One of the boom's ropes ends inside the fixed outer tube, but its anchor plate is bolted outside. We need the piece that reaches in through a window and holds the rope's end.

All sizes are from the rope's axis, which runs fore and aft. The anchor plate's inner face is 33 mm outboard. The sliding boom tube passes 12 mm inboard. The window is round, 110 mm across, at the rope's height, with its centre 21 mm behind the face that the rope's terminal seats on. The terminal has a 16 mm shoulder and an M10 stud, 28 mm long, which points forward and takes a nut 11.4 mm high.

A boom stalled at 180 bar pulls the rope rearward with 9 kN. One per machine, 60 a year.

The rope pulls square to the lug and bends it about its weld, 33 mm away. In S355 plate 66 mm high and 15 thick, that gives 9000 × 33 / (66 × 15² / 6) = 120 MPa. Thicker plate is no use: the 28 mm stud, less its nut, leaves only 16.6 mm.

The height comes from the window. At the lug's front face, 36 mm ahead of the window's centre, the opening is 83 mm high, so 66 mm passes with 8 mm to spare above and below.

Toward the boom the lug stops 9 mm past the rope's axis. The terminal's shoulder still sits fully on the plate, and the moving tube clears it by 3 mm. The inboard corners are rounded to 8 mm. The outboard edge is straight, for welding to the anchor plate.

It is laser-cut, and one 11 mm hole for the stud is drilled in a jig.

The part in FreeCAD (millimetres):

```python
"""Anchor lug. Reaches through the housing's window and holds the rope that pulls the boom in"""

import FreeCAD as App
import Part
from FreeCAD import Vector

CLEAR = {3: 3.4, 4: 4.5, 5: 5.5, 6: 6.6, 8: 9, 10: 11, 12: 13.5, 16: 17.5}
HOUSING_W = 300
TURN_Y = 60
SHEAVE_R = 72
ANCHOR_LUG_T = 15
ANCHOR_PAD_T = 15

root = HOUSING_W / 2 + ANCHOR_PAD_T - TURN_Y - SHEAVE_R
plate = Part.makeBox(root + 9, 66, ANCHOR_LUG_T, Vector(-9, -33, 0))
corners = [e for e in plate.Edges
           if e.CenterOfMass.x < 0 and abs(e.CenterOfMass.z - ANCHOR_LUG_T / 2) < 0.01]
plate = plate.makeFillet(8, corners)
plate = plate.cut(Part.makeCylinder(CLEAR[10] / 2, ANCHOR_LUG_T + 2, Vector(0, 0, -1)))

result = plate
Part.show(result)
```
